- Last pinion of a servo's gear train, and its most heavily loaded: it drives the output wheel.
- Datum: the upper thrust face on its pin, depths downward. Another gear on the pin begins at 7.1 mm.
- Output wheel: brass, 32 teeth, module 0.5, shift 0.1, 20 degrees, 11.2 mm away, at depths 3.0 to 7.2. It carries 1.26 N m at stall; reduction 2.67:1.
- The wheel that drives this pinion has a 5.6 mm bore and is 2.2 mm thick, at depths 0.1 to 2.3.
- An 11 mm hub turns 9.62 mm away, below a depth of 4.4.
- Runs on a bronze sleeve, 3.02 mm outside, pressed into it.
- Greased. Yearly need: 50,000.

At stall one tooth pushes with 1.26 N m / 8 mm = 157 N, and each tooth here works 2.67 times as often as one on the output wheel. That calls for a harder metal than the brass it drives. The pinion is cut from 42CrMo4 bar bought already tempered, so no heat treatment follows to distort the teeth.

The ratio gives 12 teeth. A shift of 0.3 avoids undercut and fits the 11.2 mm centres. The tips measure 7.3 mm and clear the neighbouring hub by 0.47 mm.

The piece is 6.9 mm long, nearly all the room on the pin, so its teeth overlap the output wheel by 4.0 mm. The 3 mm bore takes the sleeve and leaves 1.0 mm of steel under the tooth roots.

At the driven end the teeth are turned down to 5.65 mm over 2.2 mm. These stubs press into the wheel's 5.6 mm bore; their holding torque is to be tested.

The model, in CadQuery:

```python
"""Third pinion. Origin: its driven end, 0.1 mm below the upper thrust face; z runs down the pin."""

import math
import cadquery as cq

LEAD_IN = 0.3


class Gear:
    def __init__(self, module, teeth, shift, backlash, pressure=20):
        self.module = module
        self.teeth = teeth
        self.shift = shift
        self.backlash = backlash
        self.pressure = pressure


THIRD_PINION = Gear(0.5, 12, 0.3, 0.02)


def tip_d(gear):
    return gear.module * (gear.teeth + 2 + 2 * gear.shift)


def root_d(gear):
    return tip_d(gear) - 4.5 * gear.module


RUNNING_BORE = 2.02  # the default; this pinion is bored to SLEEVE_SEAT_D instead
SLEEVE_SEAT_D = 3


class Pinion:
    def __init__(self, gear, face, seat_d, wheel_t, bore=RUNNING_BORE):
        self.gear = gear
        self.face = face
        self.seat_d = seat_d
        self.wheel_t = wheel_t
        self.bore = bore


THIRD = Pinion(THIRD_PINION, 4.7, 5.6, 2.2, SLEEVE_SEAT_D)
PRESS = 0.05


def tooth_gaps(gear, length):
    """The gaps between the involute teeth of a gear, from z = 0 up to length; a tooth points along +x."""
    angle = math.radians(gear.pressure)
    pitch_r, tip_r = gear.module * gear.teeth / 2, tip_d(gear) / 2
    base_r, root_r = pitch_r * math.cos(angle), root_d(gear) / 2
    thickness = gear.module * (math.pi / 2 + 2 * gear.shift * math.tan(angle)) - gear.backlash
    involute = lambda a: math.tan(a) - a

    def flank(r, side):
        half_tooth = thickness / (2 * pitch_r) + involute(angle) - involute(math.acos(min(base_r / r, 1)))
        half_gap = math.pi / gear.teeth - half_tooth
        return r * math.cos(half_gap), side * r * math.sin(half_gap)

    start_r, end_r = max(base_r, root_r), tip_r + 0.02
    radii = [start_r + (end_r - start_r) * (k / 5) ** 1.5 for k in range(6)]

    gap = cq.Workplane("XY").moveTo(*flank(root_r, 1))
    if root_r < base_r:
        gap = gap.lineTo(*flank(base_r, 1))
    gap = (
        gap.spline([flank(r, 1) for r in radii[1:]], includeCurrent=True)
        .lineTo(end_r + gear.module, 0)
        .lineTo(*flank(end_r, -1))
        .spline([flank(r, -1) for r in radii[-2::-1]], includeCurrent=True)
    )
    if root_r < base_r:
        gap = gap.lineTo(*flank(root_r, -1))
    gap = gap.threePointArc((root_r, 0), flank(root_r, 1)).close().extrude(length).val()

    return (
        cq.Workplane("XY")
        .polarArray(0, 180 / gear.teeth, 360, gear.teeth)
        .eachpoint(lambda loc: gap.moved(loc))
    )


def turned(profile):
    """A turned piece, from the (diameter, height) corners of half its section."""
    return (
        cq.Workplane("XZ")
        .polyline([(d / 2, z) for d, z in profile])
        .close()
        .revolve(360, (0, 0, 0), (0, 1, 0))
    )


def pinion_l(pinion):
    return pinion.wheel_t + pinion.face


pinion = THIRD

d, spigot_d, top = tip_d(pinion.gear), pinion.seat_d + PRESS, pinion_l(pinion)
result = turned([(pinion.bore, 0), (spigot_d - 2 * LEAD_IN, 0), (spigot_d, LEAD_IN), (spigot_d, pinion.wheel_t), (d, pinion.wheel_t),
                 (d, top), (pinion.bore, top)]).cut(tooth_gaps(pinion.gear, top))
```
